- Closes the lower end of one leg of a wafer etcher's frame and passes the leg's load to a levelling foot.
- Leg: mild steel square tube, 50 mm outside, 3 mm wall, 4 mm corner radius. Its end is 50 mm above the floor.
- Foot: an M16 stud on the leg's axis, reaching 85 mm above the floor. Its body is 24 mm high. An 8 mm high lock nut, 24 mm across flats, tightens upward against this part.
- The foot must allow the machine to be lowered by at least 5 mm from this height.
- Load: the machine weighs 620 kg. On an uneven floor two diagonal feet may carry all of it, 3.0 kN each.
- Dry indoor air.
- 240 a year.

The worst case is a machine rocking on two feet, which puts 3.0 kN into the middle of this plate while the tube holds only its edge.

- **Material and process:** S235 welds readily to the leg. The blank is laser-cut from 10 mm plate, then tapped M16 through its centre.
- **Thickness:** taken as a strip across the 44 mm inside the tube, less the hole, it sees 3040 x 44 / 4 / (34 x 10² / 6) = 59 MPa. At 5 mm it would be about 236 MPa, the steel's yield point. Ten millimetres also gives the stud five turns of thread.
- **Height left:** 50 - 10 - 8 - 24 = 8 mm remain for lowering the machine, against the 5 mm asked.
- **Outline:** 50 mm square with 4 mm corners, the same as the tube, so nothing stands out from the leg.

CAD program (CadQuery, mm):

```python
"""Foot plate. z = 0 is its top face, at the leg's end, 50 mm above the floor."""

import cadquery as cq

TUBE = 50

result = (
    cq.Workplane("XY")
    .workplane(offset=-10)
    .rect(TUBE, TUBE)
    .extrude(10)
    .edges("|Z")
    .fillet(4)
    .faces(">Z")
    .workplane()
    .hole(16)
)
```
